This wheel takes up the third reduction of a servo, 4.7 to 1, and hands 1.09 N·m at stall to the pinion it is fixed on. With heights from the top of the output gear that turns beneath it, the pinion offers a stub from 0.45 to 3.25 mm with 11 teeth of module 0.5, shifted +0.55 and turned down to 5.8 mm. The driver stands 8.7 mm to one side, with 10 teeth of module 0.3 and a shift of +0.45, toothed from -1.35 to 3.25 mm; the output's 6.6 mm hub rises 10.85 mm away on the other side. It turns at up to 223 rpm in grease, and 20,000 a year are required.

Ten driving teeth and 4.7:1 give 47 teeth, and the 8.7 mm centres call for a shift of +0.08. The tips reach a radius of 7.37 mm. With the hub's 3.3 mm that leaves 0.18 mm between them, so there is no room for a larger wheel.

The tooth force at stall is 1.09 N·m / 7.17 mm = 152 N. The wheel therefore uses the stub's full 2.8 mm as its face, in case-hardened steel, and still passes 0.45 mm above the output gear.

A toothed hole through the full thickness fits the stub's 11 teeth with 0.02 mm of interference. The press only holds it in place; the teeth carry the torque. It is otherwise a plain disc, turned, broached and hobbed, with no hub to add height.

CAD program (build123d, mm):

```python
"""Third wheel. Its underside lies on z = 0, which is 0.45 mm above the top of the output gear, the brief's datum."""

import math
from build123d import *

STAGES = [(0.3, 9, 0.45, 49, -0.45, 0.05), (0.3, 13, 0.6, 44, -0.07, 0.03), (0.3, 10, 0.45, 47, 0.08, 0.025), (0.5, 11, 0.55, 32, -0.35, 0.02)]
PINIONS = [(module, teeth, shift, 0) for module, teeth, shift, *_ in STAGES]
WHEELS = [(module, *wheel) for module, _, _, *wheel in STAGES]
PRESSURE_ANGLE, ROOT_FILLET = 20, 0.3  # the fillet's least height, in modules
WHEEL_FACE = [1, 1.7, 2.8, 4.5]  # 0.45 or more between faces that pass each other; the gears float 0.2
THIRD_PINION = (3, 28.55, 8.05, 2.8, 5.8, 3.4)  # its stub points up
STUB_PRESS = 0.02


def polar(radius, degrees):
    return radius * math.cos(math.radians(degrees)), radius * math.sin(math.radians(degrees))


def tip_diameter(gear):
    module, teeth, shift, _ = gear
    return module * (teeth + 2 + 2 * shift)


def root_radius(gear):
    module, teeth, shift, _ = gear
    return module * (teeth / 2 - 1.25 + shift)


def flank(gear, tip_d=None, less=0.0):
    """One involute flank from the root fillet to the tip, as (radius, degrees from the tooth's middle); less thins the tooth."""
    module, teeth, shift, backlash = gear
    pressure, pitch = math.radians(PRESSURE_ANGLE), module * teeth / 2
    base = pitch * math.cos(pressure)
    start, tip = max(base, root_radius(gear) + ROOT_FILLET * module), ((tip_d or tip_diameter(gear)) - less) / 2
    thickness = module * (math.pi / 2 + 2 * shift * math.tan(pressure)) - backlash - less
    involute = lambda angle: math.tan(angle) - angle
    half = lambda r: math.degrees(thickness / 2 / pitch + involute(pressure) - involute(math.acos(min(base / r, 1))))
    return [(r, half(r)) for r in (start, (start + tip) / 2, tip)]


def gear_outline(gear):
    """An involute spur gear with round roots and one tooth on +x."""
    points, teeth = flank(gear), gear[1]
    (start, foot), (tip, _), step = points[0], points[-1], 360 / teeth
    rising, falling = ([polar(r, side * a) for r, a in points] for side in (-1, 1))
    with BuildLine(mode=Mode.PRIVATE) as tooth:
        ThreePointArc(*rising)
        ThreePointArc(rising[-1], (tip, 0), falling[-1])
        ThreePointArc(*falling)
        ThreePointArc(falling[0], polar(root_radius(gear), step / 2), polar(start, step - foot))
    outline = Face(Wire([edge.rotate(Axis.Z, k * step) for k in range(teeth) for edge in tooth.edges()]))
    return outline if outline.normal_at().Z > 0 else -outline


def stub_socket(pinion):
    """The corners of the toothed hole that grips a pinion's stub; it stays clear of the root fillets."""
    gear = PINIONS[pinion[0]]
    side, teeth = flank(gear, pinion[4], STUB_PRESS), gear[1]
    tooth = [*((r, -a) for r, a in side), (side[-1][0], 0), *side[::-1]]
    return [polar(r, k * 360 / teeth + a) for k in range(teeth) for r, a in tooth]


stage = 2
pinion = THIRD_PINION

with BuildPart() as wheel:
    extrude(gear_outline(WHEELS[stage]), WHEEL_FACE[stage])
    with BuildSketch():
        Polygon(*stub_socket(pinion), align=None)
    extrude(amount=WHEEL_FACE[stage], mode=Mode.SUBTRACT)

result = wheel.part
```
